This shaft carries the armature of a 25 W motor at 4,750 rpm and 0.05 N m, and drives a 43-tooth gear of module 0.5 on a parallel axis 15 mm away. Take the motor-side face of the drive-end bearing (bore 10, width 8) as datum: the gear's 6 mm face lies 24 to 30 mm outward in a 14 mm wide room; inward, the armature, bore 12, lies from 24 to 90 mm, a bearing of 8 mm bore from 92 to 99, and a speed sensor's rotor, bore 5, from 110 to 126. Both bearings are pressed on from the shaft's ends, and ten shafts are made a year.

The centres fix the pinion: 2 × 15 / 0.5 − 43 = 17 teeth. Its tips are 9.5 mm across, small enough for the 10 mm bearing to pass over them. The pinion can therefore be cut on the shaft itself, with no joint to fit. Its teeth are 8 mm long, to cover the gear's 6 mm.

The shaft is turned from 42CrMo4, which lets the pinion be induction-hardened. The seats are ground.

A 14 mm collar, 24 mm long, locates the drive-end bearing on one face and the armature on the other. From there the seats step down toward the sensor, so each piece slides on from that end. The armature's press seat is 12.015 mm for 49 mm; beyond it the shaft drops to 11.8 mm, which shortens the pressing. The sensor's rotor sits against a 7 mm shoulder and is held by a nut on an M5 thread.

CAD program (build123d, mm):

```python
"""Rotor shaft. The motor-side face of the drive-end bearing, the brief's datum, is at z = 62; z runs inward, toward the sensor."""

from math import acos, cos, degrees, pi, radians, sin, tan
from build123d import *

FIT = 0.008  # interference of a bearing's inner ring on its k5 shaft
ARMATURE_FIT = 0.015  # of the armature's stack on the rotor shaft
EDGE = 0.4  # chamfer of turned edges
BEARING = {"608": (8, 22, 7), "698": (8, 19, 6), "6000": (10, 26, 8), "6001": (12, 28, 8), "6002": (15, 32, 9)}  # ISO 15
PINION_TEETH, PRESSURE_ANGLE = 17, 20
PRIMARY_MODULE = 0.5
PRIMARY_BACKLASH = 0.05
SHAFT_D = 12
PRIMARY_FROM = 32
PRIMARY_FACE = 6
FLOOR = 62
BELL_BEARING = 154
TACHO_ROTOR_FROM = 172
TACHO_ROTOR_TO = 188
TACHO_NECK_D = 7
TACHO_STUB_D = 5
TACHO_STUB_TO = 196
ROTOR_NECK_D, ROTOR_NECK_TO, ROTOR_COLLAR_D, ROTOR_SEAT_TO = 7, 47, 14, 135
COMMUTATOR = (86, 98)


def polar(radius, angle, centre=(0, 0)):
    return centre[0] + radius * cos(radians(angle)), centre[1] + radius * sin(radians(angle))


def half_section(outside, inside=(), start=0.0, edge=EDGE):
    """Half section of a turned piece. Steps are (diameter, end) or (diameter, diameter, end) for a taper; outer corners are chamfered."""

    def run(steps):
        points, z = [], start
        for *diameters, end in steps:
            points += [(diameters[0] / 2, z), (diameters[-1] / 2, end)]
            z = end
        return points

    ring = run(outside) + run(inside or [(0, outside[-1][-1])])[::-1]
    ring = [Vector(p) for k, p in enumerate(ring) if p != ring[k - 1]]
    points = []
    for before, corner, after in zip(ring[-1:] + ring, ring, ring[1:] + ring[:1]):
        back, on = before - corner, after - corner
        sharp = corner.X > 0 and on.normalized().cross(back.normalized()).Z > 0.9
        cut = round(min(edge, 0.4 * back.length, 0.4 * on.length), 2)
        points += [corner + back.normalized() * cut, corner + on.normalized() * cut] if sharp and cut >= 0.15 else [corner]
    with BuildSketch(Plane.XZ) as section:
        Polygon(*points, align=None)
    return section.sketch


def teeth(module, count, backlash):
    """Involute gear outline with a tooth on +x."""
    pitch, angle = module * count / 2, radians(PRESSURE_ANGLE)
    base, tip, root = pitch * cos(angle), pitch + module, pitch - 1.25 * module

    def half(r):
        roll = acos(min(base / r, 1))
        return degrees((pi * module / 2 - backlash) / (2 * pitch) + tan(angle) - angle - tan(roll) + roll)

    radii = [root + (tip - root) * k / 5 for k in range(6)]
    with BuildSketch() as outline:
        with BuildLine():
            for middle in [360 * k / count for k in range(count)]:
                Spline([polar(r, middle - half(r)) for r in radii])
                CenterArc((0, 0), tip, middle - half(tip), 2 * half(tip))
                Spline([polar(r, middle + half(r)) for r in radii[::-1]])
                CenterArc((0, 0), root, middle + half(root), 360 / count - 2 * half(root))
        make_face()
    return outline.sketch


ROTOR_FROM = PRIMARY_FROM - 1
ROTOR_STEPS = [(ROTOR_NECK_D, ROTOR_NECK_TO), (10 + FIT, FLOOR), (ROTOR_COLLAR_D, COMMUTATOR[0]), (SHAFT_D + ARMATURE_FIT, ROTOR_SEAT_TO), (SHAFT_D - 0.2, BELL_BEARING), (8 + FIT, BELL_BEARING + BEARING["608"][2]),
               (TACHO_NECK_D, TACHO_ROTOR_FROM), (TACHO_STUB_D - 0.02, TACHO_ROTOR_TO - 2.5), (3.8, TACHO_ROTOR_TO - 0.5), (TACHO_STUB_D, TACHO_STUB_TO)]

with BuildPart() as shaft:
    revolve(half_section(ROTOR_STEPS, start=ROTOR_FROM + 1, edge=0.3), Axis.Z)
    extrude(Plane.XY.offset(ROTOR_FROM) * teeth(PRIMARY_MODULE, PINION_TEETH, PRIMARY_BACKLASH), PRIMARY_FACE + 2)

result = shaft.part
```
